Design the outer lengthwise support between a boat's bottom and the flat sole that carries batteries. It runs 1,540 mm from the payload bulkhead aft to the next one. The sole covers the first 1,290 mm of it. The level of the sole's underside is 127 mm above the bottom at the support's forward end and 202 mm at its after end; the bottom follows an arc of 15.84 m radius that becomes level there. Battery straps, 38 mm wide and 2 mm thick, cross under the sole 180, 480, 815 and 1,115 mm from the forward end. Slamming puts 6.2 kN per metre on the support. Bilge water has to pass it near the after end. At one a side, 24 are needed each year.

Straps and sole both want the same top edge, and that settles the shape. The support is a 10 mm web of phenolic laminate, CNC-routed with a straight top for the sole and a curved foot for the hull, and bonded along both. A laser would char these edges and spoil the bond.

Each strap gets a notch 46 mm wide and 10 mm deep. That leaves 4 mm on each side and 8 mm below, so the webbing can be threaded and isn't pinched when the sole is bonded down. The notch corners have a 4 mm radius.

The notches also set the strength. The worst is the second, where 156 mm of depth remains. The moment there is 6.2 × 0.48 × 1.06 / 2 = 1.58 kN m, which gives 39 MPa without counting any help from sole or hull. A limber hole 36 mm wide and 24 mm high, 60 mm from the after end, drains the bilge.

CAD program (CadQuery, mm):

```python
"""Outer payload stringer. The battery straps cross it under the sole.
x runs aft from its forward end, and y up from the boat's base line, which lies 750 below its top edge."""

from math import radians, sqrt, tan
import cadquery as cq

HULL_WALL = 14
PANEL = 10
KEEL_Z, PAD_HALF, DEADRISE = 400, 120, 13
FOREFOOT_RADIUS, FOREFOOT_Y = 15850, 4500
PAYLOAD_Y = 2950
FRAME_YS = (4500, 5700, 6900)
STRINGER_XS = (440, 700)
LIMBER_D = 36
PAYLOAD_SOLE_Z = 760
BATTERY_YS = (3290, 3925)
STRAP_YS = (-150, 150)
STRAP_WIDTH = 38


def slope(angle):
    return tan(radians(angle))


def grid(us, vs):
    return [(u, v) for u in us for v in vs]


def bottom_z(x, inset=HULL_WALL):
    return KEEL_Z + inset + max(abs(x) - PAD_HALF + inset * slope(DEADRISE / 2), 0) * slope(DEADRISE)


def stringer_foot(x, y):
    radius = FOREFOOT_RADIUS - HULL_WALL
    return bottom_z(x) + radius - sqrt(radius**2 - min(y - FOREFOOT_Y, 0) ** 2)


def stringer(x, y0, y1, top):
    """A stringer's web between two bulkheads, on the bottom at x, with a limber hole that lets the bilge drain."""
    length = y1 - y0
    web = (
        cq.Workplane("XY")
        .moveTo(0, top)
        .lineTo(0, stringer_foot(x, y0))
        .threePointArc((length / 2, stringer_foot(x, y0 + length / 2)), (length, stringer_foot(x, y1)))
        .lineTo(length, top)
        .close()
        .extrude(PANEL)
    )
    limber = y1 - 60
    hole = (
        cq.Workplane("XY", origin=(limber - y0, 0, 0))
        .box(LIMBER_D, stringer_foot(x, limber) + 24, PANEL, centered=(True, False, False))
        .edges("|Z")
        .fillet(12)
    )
    return web.cut(hole)


y0, top = PAYLOAD_Y + PANEL, PAYLOAD_SOLE_Z - PANEL
straps = (
    cq.Workplane("XY")
    .pushPoints([(y + v - y0, top) for y, v in grid(BATTERY_YS, STRAP_YS)])
    .box(STRAP_WIDTH + 8, 20, PANEL, centered=(True, True, False))
    .edges("|Z")
    .fillet(4)
)

result = stringer(STRINGER_XS[1], y0, FRAME_YS[0], top).cut(straps)
```
